- This piece slides under a rival robot and lifts it. Its front edge rests on the floor along its whole length.
- Datum: the front edge; distances run up a 30° slope.
- Seat: a flat steel face, 97 wide, from 6.9 to 21.4. It has a round boss, 5.4 across and 0.3 high, on the middle line at 12.2. At 26 to either side, 11.7 up the slope, the tip of an M2.5 screw stands 0.2 above the face. 
- The cover's face crosses the slope at 26.1; nothing may reach past it.
- The contest gauge allows 100 in width, and the full width should be used.
- Nothing may stand up from the top face.
- Load: 5 N of rival on the edge; scraping on a painted ring.
- The user replaces it when worn, and sets the new edge by eye on a flat surface.
- 200 a year, plus spares.

The edge has to stay thin and straight while it scrapes, so the blade is hard spring strip, 0.4 mm thick. It is cut flat by laser and ground along both long edges at 25°. The bevels are on top, which puts the sharp line on the floor.

At 99.8 × 25 it uses the gauge's width and stops 1.1 mm short of the cover. In front of the seat 6.9 mm is unsupported. If the floor gave no help, 5 N spread along the edge would cause 5 × 6.9 / 2.66 = 13 MPa, which is little for spring steel.

The middle hole is 5.8, so the boss locates the blade but leaves 0.2 mm a side to set the edge down evenly. Two oblong holes, 6.2 × 5.6, lie 26 mm to either side and clear the screws' tips. There are no screws: adhesive tape leaves the top smooth, and a worn blade peels off.

The part in CadQuery (millimetres):

```python
"""Blade."""

from math import radians, tan
import cadquery as cq


def both(*points):
    """Each point on the left and on the right."""
    return [(side * x, *rest) for x, *rest in points for side in SIDES]


SIDES = (-1, 1)
BLADE_W, BLADE_L, BLADE_T = 99.8, 25, 0.4
BEVEL = 25
BLADE_HOLE, BLADE_HOLE_AT, BLADE_PITCH, BLADE_SLOT = 5.8, 12.2, 26, (6.2, 5.6)


def blade_holes():
    return (
        cq.Workplane("XY")
        .pushPoints([(0, BLADE_HOLE_AT)])
        .circle(BLADE_HOLE / 2)
        .pushPoints(both((BLADE_PITCH, BLADE_HOLE_AT)))
        .slot2D(*BLADE_SLOT)
        .extrude(BLADE_T)
    )


run = BLADE_T / tan(radians(BEVEL))
blade = (
    cq.Workplane("YZ")  # ground along both edges
    .polyline([(0, 0), (BLADE_L, 0), (BLADE_L - run, BLADE_T), (run, BLADE_T)])
    .close()
    .extrude(BLADE_W / 2, both=True)
    .cut(blade_holes())
)

result = blade
```
